A small drone's body has an opening in its nose, between two lamps. This part fills it, lets air through to the electronics and gives the nose a dark band.

Datum: the middle of the opening's top edge, on the nose's outer face.

- The opening is 24.2 mm wide and 6.7 mm high, in a wall 1.2 mm thick. It is open at the top until the upper body half closes it.
- Two ribs, 8 mm either side of the middle, stand 1.2 mm behind the wall's inner face. Their tops lie 5.2 mm below the datum.
- The part drops in from above and must not come out forward once the body is closed.
- Free area for air: at least 45 mm².
- A 2 mm ball must not pass.
- It is knocked when the aircraft flies into things.
- Needed: 100,000 a year.

The wall and the ribs behind it leave a 1.2 mm gap, so a 0.9 mm flange can hold the part without any screw. The flange reaches 0.9 mm past the face at both ends and below. The closed body then traps it.

The face is 24 × 6.55 mm, which leaves 0.1 mm at each end of the opening. As drawn it lies flush with the nose, within 0.1 mm, but it isn't held there. Against the wall it stands 0.15 mm proud. The ribs back only the lowest 2.3 mm of the flange, so its 0.3 mm of play lets it tip back by 7°, and its top edge then sinks about 0.9 mm. Ribs that reached to 1 mm below the datum would cut that to about 0.3 mm.

Eight slanted slots, 1.5 mm wide and 4.4 mm high, give 8 × 1.5 × 4.4 = 53 mm², less 2 mm² for their rounded corners: 51 mm² for air. They stop a 2 mm ball. At a pitch of 2.8 mm the bars between them are only 1.3 mm wide in front. They must survive knocks, so I mould the part in polycarbonate, which is tough. Its colour is in the plastic, so knocks don't show as chipped paint.

Polycarbonate cracks from sharp corners when it is knocked, so the slots' corners are rounded to 0.5 mm. Straight walls would grip the mould's cores over the slots' 2.25 mm depth, so the slots widen toward the back by 1° a side, which leaves the bars 1.2 mm wide there.

The part in CadQuery (millimetres):

```python
"""Nose grille."""

import cadquery as cq

WALL = 1.2
DRAFT = 1.0
SEAM = 40
GRILLE_HALF, GRILLE_Z, GRILLE_SLOTS, GRILLE_PITCH = 12, 33.4, 8, 2.8
SLOT_CORNER = 0.5  # polycarbonate cracks from sharp corners


def brick(x0, x1, y0, y1, z0, z1):
    return cq.Workplane("XY", origin=(x0, y0, z0)).box(x1 - x0, y1 - y0, z1 - z0, centered=False)


def make_grille():
    """The dark strip between the lamps, drawn flat: z points forward, x to the left, y up. The origin is on the flange's front, 1.4 mm behind the datum."""
    low, high = GRILLE_Z - SEAM, -0.05
    grille = brick(-GRILLE_HALF - 0.9, GRILLE_HALF + 0.9, low - 0.9, high, -0.9, 0)
    grille = grille.union(brick(-GRILLE_HALF, GRILLE_HALF, low, high, 0, WALL + 0.15))
    # The slots are drawn on the front and widen toward the back, where the mould's cores leave them
    slots = (
        cq.Sketch()
        .rarray(GRILLE_PITCH, 1, GRILLE_SLOTS, 1)
        .polygon([(-1.1, -2.2), (0.4, -2.2), (1.1, 2.2), (-0.4, 2.2), (-1.1, -2.2)])
        .reset()
        .vertices()
        .fillet(SLOT_CORNER)
    )
    cores = (
        cq.Workplane("XY", origin=(0, low / 2 + 0.2, WALL + 0.15))
        .placeSketch(slots)
        .extrude(-3, taper=-DRAFT)
    )
    return grille.cut(cores)


result = make_grille()
```
